- Brings water for an immersion lens up through the floor of a shallow sump, and turns it level toward the lens.
- Datum: the sump's floor, at the point where the water comes up. The floor is 9.5 mm thick there.
- A soft hose of 2.4 mm outside joins from below. Another leaves level, 4 mm over the floor, toward a nozzle that begins 49 mm from the datum. A clamp ring stands in between, its edge 33 mm from the datum.
- A moving tray passes 6.5 mm over the floor.
- Salty culture medium may stand in the sump at 38 °C for days.
- The pump reverses to draw the water back, so little should stay in the line.
- One per instrument, 120 instruments a year.

The tray sets the shape: the line has to turn level within 6.5 mm of the floor. A soft hose would kink in such a turn, so it is a bent metal capillary.

I take 1.5 mm tube with a 0.25 mm wall. Bent at 4 mm radius, its level leg lies exactly at the nozzle's height. Its top is at 4.75 mm, which leaves 1.75 mm under the tray.

The upright leg is 28 mm to the corner. It passes through the floor and stands 14.5 mm out below, enough to push a hose on. The level leg is 24 mm and ends 9 mm short of the clamp ring, so the second hose has room to start.

The 1 mm bore over 50 mm of length holds 0.04 ml, so little water stays behind.

The steel is 316, passivated, because chlorides stand on it warm. One bend in cut tube needs no tool of its own.

CAD program (build123d, mm):

```python
"""Feed pipe, drawn where it stands in the instrument: the brief's datum is at (135, 124, 490.5), z is up, and the level leg runs toward -y."""

from build123d import *

def point(place, p):
    return tuple((place * Pos(*p)).position)


TABLE_Z = 481
AXIS_X, AXIS_Y = 135, 40  # the optical axis
DRAIN_T = 15
MEMBRANE_SINK = 6.5
LIP_Z = 5
FEED_Y, FEED_PIPE, FEED_PIPE_BEND, FEED_PIPE_LEGS = 124, (1.5, 0.25), 4, (28, 24)  # the feed comes up through the sump in a bonded pipe
MEMBRANE_AT = Pos(AXIS_X, AXIS_Y, TABLE_Z + DRAIN_T - MEMBRANE_SINK)
FEED_PATH = [point(MEMBRANE_AT, (0, FEED_Y - AXIS_Y - y, LIP_Z - z)) for y, z in ((0, FEED_PIPE_LEGS[0]), (0, 0), (FEED_PIPE_LEGS[1], 0))]

d, wall = FEED_PIPE
with BuildPart() as pipe:
    with BuildLine():
        FilletPolyline(*FEED_PATH, radius=FEED_PIPE_BEND)
    with BuildSketch(Plane(FEED_PATH[0])):
        Circle(d / 2)
        Circle(d / 2 - wall, mode=Mode.SUBTRACT)
    sweep()

result = pipe.part
```
